A chiller's louvre panel comes off by hand for cleaning. Magnets hold it on; it needs four guides, one in each corner, to lead it home from 4 mm out of place. The upper two also carry its 0.5 kg.

The panel is a tray with its open side toward a flat steel seat. Take each guide's axis and the seat as datum. With the panel home, its inner side face is 9 mm from the axis. Its upper inner face is 8.5 mm above the upper axes, and its lower one 11.5 mm below the lower axes. Its front lies 14 mm from the seat inside.

On each axis a 3.5 mm tapping screw, 9.5 long with a 6.6 mm head, already joins the 1 mm seat to a 2 mm plate behind. It must stay reachable from the front.

With 1,500 chillers a year, that makes 6,000 guides.

The screw already on each axis can hold the guide as well, so the guide is a hollow cone round it. A 2 mm floor with a 4 mm hole lies under the screw's head, and a 7 mm bore lets head and driver in. Of the screw's 9.5 mm, 6.5 remain beyond floor and seat, enough to pass through the plate.

The base is 17 mm across. Its radius of 8.5 mm just meets the panel's upper face, and each upper guide carries about 0.5 × 9.8 / 2 = 2.5 N. Toward the sides it leaves 0.5 mm.

The first 3 mm are cylindrical. If the panel rested on the taper, its weight would push it forward against the magnets. From there the cone narrows to 9 mm at a length of 13, which gives the 4 mm of lead-in and ends 1 mm short of the panel's front.

It is turned from aluminium bar, which needs no mould, and tumbled so that no burr scratches the panel's paint.

CAD program (OpenSCAD, mm):

```openscad
// Guide cone.

$fn = 96;

PLATE = 2;
GUIDE_D = 17;
GUIDE_TIP = 9;
GUIDE_BORE = 7;
GUIDE_LAND = 3;
GUIDE_LENGTH = 13;
CLEAR = 4;

r = GUIDE_D / 2;
bore = GUIDE_BORE / 2;

// A body of revolution from (radius, z) corners.
module turned(points) {
    rotate_extrude()
        polygon(points);
}

turned([
    [CLEAR / 2, 0],
    [r, 0],
    [r, GUIDE_LAND],
    [GUIDE_TIP / 2, GUIDE_LENGTH],
    [bore, GUIDE_LENGTH],
    [bore, PLATE],
    [CLEAR / 2, PLATE]
]);
```
